- Front and left side of a carrier that slides a 2.5-inch drive into a server; the other pieces mount on it. 200,000 a year.
- Datum, mm: x from the centre, y back from the front, z from mid height.
- Bay: left guide at x −39, height ±8.5.
- Left steel rail, 0.4 thick: outer face at x −35.5. M3 drive screws at y 29.65 and 106.25, z 4.5; heads stay below the guide face. The drive slides 0.17 from the rail.
- A flat cable, 4 wide, runs back between this part and the rail.
- Right side member: screwed on from behind at x 28.3, z ±3.4, seated at y 15.4, with two 2.2 screws that reach y 8.7.
- Button 9 × 10 at x −28.5. Latch on a 2 × 15 pin at x −18.5, y 13.
- Lamp cap, 10.5 across, at x −9. The shut handle rests at y 2.
- Lamp board's front at y 17, with a shield behind it. Five light pipes, 1.8 across, lead from the board to the cap: one at its centre, four on a radius of 3.
- Contact fingers run forward from the shield over the top and bottom of the front; pressed in, their tips slide at y 3.2 to 5.4.
- On the runner's outer side, two side contact fingers in one piece, 0.2 thick, on pegs at y 28 and 32, z −2.4; they reach forward beside the front, at z ±1.8 to ±4.5. At z −0.8, a side spring, 0.12 thick, on pegs at y 76 and 79.2.
- Cooling air: 0.5 l/s. Plastics UL 94 V-0.

The part combines a deep front with a long, thin side and many seats, so it is one injection moulding in PC-ABS V-0. The mould opens along y, with four slides for the side features. The rooms behind the front are cored to walls of about 1.2.

The runner is 3.0 thick. A recess 1.7 deep takes the screw heads and leaves a web of 1.3. A channel 4.6 wide in its inner face passes the cable.

Pegs of 1.6 hold the rail, board, shield, side fingers and side spring without screws. Those for the rail are staked into countersinks, because a raised head would catch the drive.

A post behind the right of the front takes the two screws. Its 1.7 holes are 7.8 deep, so the screws don't bottom. The latch pin's hole runs through the full 15.5 height, which sinks a 15 pin at both ends. The front is open to the right of the lamp cap, for the air.

CAD program (FreeCAD, mm):

```python
"""Frame. Bezel and left runner."""

import FreeCAD as App
import Part
from FreeCAD import Vector
from math import cos, pi, radians, sin, tan

drive_l, drive_h, drive_front = 100.45, 15, 19.8
screw_ys = [drive_front + drive_l - s for s in (90.6, 14)]
screw_z = drive_h / 2 - 3
screw_hole = 3.4
rail_t = 0.4
rail_x = 35.1
rail_bottom = -6
top, side, wall, draft = 7.75, 38.5, 1.2, 0.5
runner_top = 7.5
runner_waist = 6.5
left_end = 118
web_x, head_room, root_z = 36.8, 7, 5  # outer recess, which narrows at the runner's root
guard_y, guard_z, guard_t = 122.2, 4, 2  # the left runner's nose, which covers the flex's fold
peg_d, peg_hole, head_d, head_h, sink_d = 1.6, 1.85, 2.6, 0.4, 2.4
left_pegs = [(y, -3.6) for y in (24, 66, 109)]
clip_pegs = [(28, -2.4), (32, -2.4)]  # the first only locates
board_pegs = [(-13.6, 4.3), (2.4, 4.3), (-13.6, -4.3)]
inner, corner_r, bevel, face_y, back_y = 6.35, 1.2, 1, 2, 16
step_x, mouth_x, joint_x = -22, -20.5, 30.5
panel_x, panel_z, tower_y = (-6, 3.8), -1.3, 5
hinge_gap = 0.3  # the lever shuts on the panel; from there to the hinge the face falls back
post_x, post_y, fixing_x, fixing_z, fixing_hole = 25, 7.6, 28.3, 3.4, 1.7
groove_y, groove_depth = (3.2, 5.4), 0.4
gap_xs, gap_y, floor_gap = [(-33, -23.5), (6, 14.5), (16, 24.5)], (7.5, 12), (-2.5, 5.5, 10.3)
room_x, stop_x, divider_x, room_y = -34.3, -22.35, -15.2, 13.3  # rooms behind the front
button_x = -28.5
button_w = 9
button_h = 10
play = 0.2
sleeve_y = 5.8
cap_x = -9
cap_d = 10.5
pipe_r = 3
pipe_hole = 2
snap_z = 3.85
snap_w = 1.3
snap_t = 1.15
snap_barb = 0.35
catch_at = (-18.5, 13)
catch_hole = 2.2
tongue_y = 15.4
screw_d = 2.2
shield_t = 0.25
shield_y = 18
bow_t = 0.12
bow_y = 76
bow_z = -0.8
bow_pegs = (3.2, 0)
clip_t = 0.2
board_t = 0.8
board_y = 17
channel_x = -35.85
channel_z = 2.3
seat_x = rail_x + rail_t
sink_h = (sink_d - peg_hole) / 2
pipes = [(0, 0)] + [(pipe_r * cos(radians(a)), pipe_r * sin(radians(a))) for a in range(45, 360, 90)]
fixings = [(fixing_x, z) for z in (-fixing_z, fixing_z)]
to_right, to_back = Vector(1, 0, 0), Vector(0, 1, 0)


def outline(corners, inset=0):
    """A polygon, counterclockwise; a corner (u, v, r) is rounded."""
    points = [Vector(c[0], c[1], 0) for c in corners]
    bends = []
    for i, corner in enumerate(corners):
        back = (points[i - 1] - points[i]).normalize()
        ahead = (points[(i + 1) % len(points)] - points[i]).normalize()
        middle = (back + ahead).normalize()
        half = back.getAngle(ahead) / 2
        turn = 1 if ahead.cross(back).z > 0 else -1  # -1 at a hollow corner
        at = points[i] + middle * (turn * inset / sin(half))
        if len(corner) > 2 and corner[2]:
            r = corner[2] - turn * inset
            reach = r / tan(half)
            bends.append((at + back * reach, at + middle * (r / sin(half) - r), at + ahead * reach))
        else:
            bends.append((at,))
    edges = []
    for i, bend in enumerate(bends):
        edges.append(Part.LineSegment(bends[i - 1][-1], bend[0]).toShape())
        if len(bend) > 1:
            edges.append(Part.Arc(*bend).toShape())
    return Part.Wire(edges)


def span(u0, u1, v0, v1, r=0):
    """A rectangle by its limits."""
    u0, u1 = sorted((u0, u1))
    v0, v1 = sorted((v0, v1))
    return [(u0, v0, r), (u1, v0, r), (u1, v1, r), (u0, v1, r)]


def prism(corners, depth, taper=0, inset=0):
    """An outline raised from z = 0; a taper narrows it."""
    near = outline(corners, inset)
    if not taper:
        return Part.Face(near).extrude(Vector(0, 0, depth))
    far = outline(corners, inset + abs(depth) * tan(radians(taper)))
    far.translate(Vector(0, 0, depth))
    return Part.makeLoft([near, far], True, True)


def front(y, corners, depth, taper=0):
    """A prism on the plane across the carrier at y; it faces the front."""
    shape = prism(corners, depth, taper)
    shape.Placement = App.Placement(Vector(0, y, 0), App.Rotation(Vector(1, 0, 0), 90))
    return shape


def across(x, corners, depth, taper=0, inset=0):
    """A prism on the plane along the carrier at x; it faces right."""
    shape = prism(corners, depth, taper, inset)
    shape.Placement = App.Placement(Vector(x, 0, 0), App.Rotation(Vector(1, 1, 1), 120))
    return shape


def level(z, corners, depth):
    """A prism on the level plane at z; it faces up."""
    shape = prism(corners, depth)
    shape.translate(Vector(0, 0, z))
    return shape


def pegs(feet, way, grip, staked, sunk=False):
    """Pegs through that grip: staked to a head or into a countersink, or as moulded, with the same volume."""
    head = (peg_hole / 2, sink_d / 2, sink_h) if sunk else (head_d / 2, (head_d - head_h) / 2, head_h)
    cone = Part.makeCone(*head, Vector(0, 0, grip - sink_h * sunk))
    peg = Part.makeCylinder(peg_d / 2, grip).fuse(cone)
    if not staked:
        peg = Part.makeCylinder(peg_d / 2, peg.Volume / (pi * peg_d**2 / 4))
    placed = []
    for foot in feet:
        shape = peg.copy()
        shape.Placement = App.Placement(Vector(*foot), App.Rotation(Vector(0, 0, 1), Vector(*way)))
        placed.append(shape)
    return placed


def runner(end):
    """The left runner: it rises round the drive's screws, whose heads lie in its recess."""
    profile = [(back_y - 1, -runner_top), (35, -runner_top, 8), (45, rail_bottom, 8), (end, rail_bottom, 1.5), (end, runner_top, 2.5),
               (100, runner_top, 8), (95, runner_waist, 8), (51, runner_waist, 8), (45, runner_top, 8), (back_y - 1, runner_top)]
    depth = side - seat_x
    body = across(-seat_x, profile, -depth, taper=1)

    recess = across(-side, profile, side - web_x, inset=wall)
    for limits in ((end - 5, end, -top, top), (0, end, -top, -root_z), (0, screw_ys[0], root_z, top)):
        recess = recess.cut(across(-side, span(*limits), side - web_x))
    for y in screw_ys:
        recess = recess.fuse(across(-side, span(y - head_room / 2, y + head_room / 2, 0, top), side - web_x))

    lead_in = level(-top, [(-side, end - 4), (1 - side, end), (-side, end)], 2 * top)
    holes = [Part.makeCylinder(screw_hole / 2, depth, Vector(-side, y, screw_z), to_right) for y in screw_ys]
    return body.cut(recess).cut(lead_in).cut(holes)


staked = True

tube_x = cap_x + cap_d / 2
frame = level(-top, [(-side, 0), (step_x, 0), (mouth_x, face_y), (panel_x[1], face_y), (joint_x, face_y + hinge_gap),
                     (joint_x, back_y), (-side, back_y)], 2 * top)
frame = frame.makeFillet(corner_r, [e for e in frame.Edges if e.BoundBox.XMax < -side + 0.1 and e.BoundBox.YLength > 1])
frame = frame.makeChamfer(bevel, [e for e in frame.Edges if e.BoundBox.YMax < 0.01 and e.BoundBox.XMin < step_x - 0.1])

frame = frame.fuse(front(shield_y, span(-seat_x, room_x, rail_bottom, -rail_bottom), shield_y - back_y))
frame = frame.fuse(runner(left_end))
frame = frame.fuse(across(-seat_x, span(left_end - 3, guard_y, -guard_z, guard_z, 1.5), -guard_t, taper=10))
for y, x, z in ((shield_y + 2, web_x, root_z), (back_y - wall, seat_x, runner_top - wall)):
    frame = frame.cut(across(-side, span(face_y, y, -z, z, 1), side - x))  # pocket for the side fingers

# Mouth behind the lever, with the cap's tube, the panel and the air passage
mouth = front(face_y, span(mouth_x, joint_x + 1, -inner, inner), face_y - tower_y)
mouth = mouth.cut(front(face_y, span(*panel_x, panel_z, top), face_y - tower_y))
mouth = mouth.cut(Part.makeCylinder(cap_d / 2, tower_y - face_y, Vector(cap_x, face_y, 0), to_back))
frame = frame.cut(mouth)
frame = frame.cut(Part.makeCylinder(cap_d / 2 - 1, tower_y - face_y, Vector(cap_x, face_y, 0), to_back))
for x, z in ((panel_x[1], inner), (tube_x, panel_z)):
    frame = frame.cut(front(tower_y, span(x, joint_x + 1, -inner, z), tower_y - room_y, taper=draft))

# Rooms for the board, the catch, the light pipes and behind the panel, cored from behind round the board's seats
for y, rooms in ((room_y, [(divider_x + wall, joint_x + 1, -inner)]), (sleeve_y, [(room_x, divider_x, -inner)]), (face_y + wall, [(stop_x, divider_x, -inner)]),
                 (tower_y + wall, [(divider_x + wall, tube_x - wall, -inner), (cap_x, panel_x[1] - wall, panel_z + wall)]),
                 (face_y + wall, [(tube_x + 0.3, panel_x[1] - wall, panel_z + wall)])):
    spread = 2 * (back_y - y) * tan(radians(draft))  # the seats widen towards the front
    w, h = 2.8 + spread, 5 + spread
    seats = [
        front(y, span(x - w / 2, x + w / 2, z * 1.25 - h / 2, z * 1.25 + h / 2), y - back_y, taper=draft)
        for x, z in board_pegs
    ]
    for x0, x1, z in rooms:
        room = front(back_y, span(x0, x1, z, inner), back_y - y, taper=draft)
        frame = frame.cut(room.cut(seats))
frame = frame.fuse([Part.makeCylinder(1.2, board_y - back_y, Vector(x, back_y, z), to_back) for x, z in board_pegs])
sleeve = span(button_x - button_w / 2 - play, button_x + button_w / 2 + play, -button_h / 2 - play, button_h / 2 + play, 0.6)
frame = frame.cut(front(sleeve_y, sleeve, sleeve_y, taper=draft))
frame = frame.cut([Part.makeCylinder(pipe_hole / 2, wall, Vector(cap_x + x, tower_y, z), to_back) for x, z in pipes])
for z in (-1, 1):
    snap = span(cap_x - snap_w / 2 - 0.1, cap_x + snap_w / 2 + 0.1, z * (snap_z - snap_t - snap_barb - play), z * snap_z, play)
    frame = frame.cut(front(tower_y, snap, -wall))

# Post for the hinge rail's two screws
post = span(post_x, joint_x, -inner - 0.5, inner + 0.5)
slot_x, slot_z = joint_x - wall, fixing_z - screw_d
flare = (room_y - post_y) * tan(radians(draft))  # the slot between the screws widens towards the front
slot = Part.Face(Part.makePolygon([
    Vector(post_x - 1, room_y, -slot_z),
    Vector(post_x - 1, room_y, slot_z),
    Vector(post_x - 1, post_y, slot_z + flare),
    Vector(post_x - 1, post_y, -slot_z - flare),
    Vector(post_x - 1, room_y, -slot_z),
])).extrude(Vector(slot_x - post_x + 1, 0, 0))
wedge = Part.Face(Part.makePolygon([
    Vector(slot_x, room_y, -slot_z),
    Vector(slot_x, post_y, -slot_z),
    Vector(slot_x + flare, post_y, -slot_z),
    Vector(slot_x, room_y, -slot_z),
]))
slot_end = wedge.extrude(Vector(0, 0, 2 * slot_z))
lower_corner = wedge.revolve(Vector(slot_x, 0, -slot_z), Vector(0, 1, 0), 90)
upper_corner = wedge.translated(Vector(0, 0, 2 * slot_z)).revolve(Vector(slot_x, 0, slot_z), Vector(0, -1, 0), 90)
frame = frame.fuse(front(room_y, post, room_y - post_y, taper=draft).cut([slot, slot_end, lower_corner, upper_corner]))
frame = frame.fuse(
    front(room_y, post, room_y - tongue_y).cut(front(room_y, span(post_x, slot_x, -slot_z, slot_z), room_y - tongue_y))
)
frame = frame.cut([Part.makeCylinder(fixing_hole / 2, tongue_y - post_y, Vector(x, post_y, z), to_back) for x, z in fixings])

# Air gaps under the fingers, and the catch's pin hole
grooves = [
    Part.makeBox(joint_x + seat_x, groove_y[1] - groove_y[0], 2 * groove_depth, Vector(-seat_x, groove_y[0], z - groove_depth))
    for z in (-top, top)
]
frame = frame.cut(grooves)
for x0, x1 in gap_xs:
    frame = frame.cut(level(top, span(x0, x1, *gap_y, 0.5), -2))
frame = frame.cut(level(-top, span(*floor_gap, shield_y, 0.5), 2))
frame = frame.cut(Part.makeCylinder(catch_hole / 2, 2 * top, Vector(*catch_at, -top)))

# Channel for the flex, and the pegs
frame = frame.cut(across(channel_x, span(back_y, guard_y, -channel_z, channel_z), room_x - channel_x))
frame = frame.fuse(pegs([(-seat_x, y, z) for y, z in left_pegs], (1, 0, 0), rail_t, staked, sunk=True))
for (locator, stake), t in ((clip_pegs, clip_t), ([(bow_y + s, bow_z) for s in bow_pegs], bow_t)):
    frame = frame.fuse(pegs([(-web_x, *locator)], (-1, 0, 0), t, staked=False))
    frame = frame.fuse(pegs([(-web_x, *stake)], (-1, 0, 0), t, staked))
frame = frame.fuse(pegs([(x, board_y, z) for x, z in board_pegs], (0, 1, 0), board_t + shield_t, staked))

result = frame.removeSplitter()
Part.show(result)
```
